Technicians who reach into an underwater vehicle's cage to service its winch need a foothold on the wet steel deck. This part is that foothold.

- It lies on the flat deck, a painted stainless plate 15 mm thick that may be drilled and is reached from below.
- Measured from the middle of its place, a hose runs 75 mm inboard and a cable 78 mm outboard. A box stands 260 mm to one side.
- It carries a person's weight, 1 kN, on any part of it, and a sideways push of 0.5 kN.
- Water and silt must run off it.
- It goes to 2,000 m with the cage and must not rust or scratch the deck's paint.
- 12 a year.

I mill this from one block of HDPE, which does not corrode and is softer than the deck's paint. Between the hose and the cable there is room for 110 mm of width, and I make it 440 mm long so that both feet fit.

Seven grooves, 24 mm wide and 37 mm deep, leave eight bars of 34 mm. The grooves run across the short way and are open at both ends, so water and silt wash straight out. An 8 mm floor ties the bars together. A 0.5 kN push at the top of one bar bends its root with only 0.9 MPa. The floor is the weak spot: when an end bar is pushed toward the middle, the floor beside it takes the whole moment, 500 N x 41 mm, and bends with 17.5 MPa. HDPE yields at about 25 MPa, so it holds, by a factor of 1.4.

Two M12 threads from below, 290 mm apart, sit under the middle of a bar, where there is depth for them. No screw head shows underfoot.

With smooth tops the foothold would itself be slippery: wet HDPE grips badly, and no edge would stop a boot that slides inboard or outboard along the bars. So ten fine grooves cross the bars' tops along the 440 mm length, 3 mm wide, 2 mm deep and 10 mm apart, with their edges left sharp. They open into the gaps between the bars, and drain there.

The part in FreeCAD (millimetres):

```python
"""Grating."""

import FreeCAD as App
import Part
from FreeCAD import Vector

UP = Vector(0, 0, 1)
SIDES = (-1, 1)  # starboard, port
PITCH = {3: 0.5, 6: 1, 8: 1.25, 10: 1.5, 12: 1.75, 16: 2}  # ISO 261 coarse threads


GRATING = (110, 440, 45)
GRATING_BARS = 8
GRATING_SPOTS = [Vector(0, s * 145, 0) for s in SIDES]


def block(xs, ys, zs):
    return Part.makeBox(xs[1] - xs[0], ys[1] - ys[0], zs[1] - zs[0], Vector(xs[0], ys[0], zs[0]))


def drill(spots, d, depth):
    return [Part.makeCylinder(d / 2, depth, p, UP) for p in spots]


def tap(spots, m, depth):
    """A blind thread, with the tap drill's hole beyond it."""
    return drill(spots, m, depth) + drill(spots, round(m - PITCH[m], 1), depth + 2.5 * PITCH[m])


GRATING_PITCH, GRATING_GAP, GRATING_WEB = 58, 24, 8
GRATING_GAPS = [GRATING_PITCH * (k + 1 - GRATING_BARS / 2) for k in range(GRATING_BARS - 1)]
GRIP_W, GRIP_DEPTH = 3, 2  # grooves across the bars' tops, for the boot; their edges stay sharp
GRIPS = [10 * (k - 4.5) for k in range(10)]

part = block((-GRATING[0] / 2, GRATING[0] / 2), (-GRATING[1] / 2, GRATING[1] / 2), (0, GRATING[2]))
part = part.cut([
    block((-GRATING[0], GRATING[0]), (y - GRATING_GAP / 2, y + GRATING_GAP / 2), (GRATING_WEB, GRATING[2]))
    for y in GRATING_GAPS
])
part = part.cut([
    block((x - GRIP_W / 2, x + GRIP_W / 2), (-GRATING[1], GRATING[1]), (GRATING[2] - GRIP_DEPTH, GRATING[2]))
    for x in GRIPS
])
part = part.cut(tap(GRATING_SPOTS, 12, 28))

result = part.removeSplitter()
Part.show(result)
```
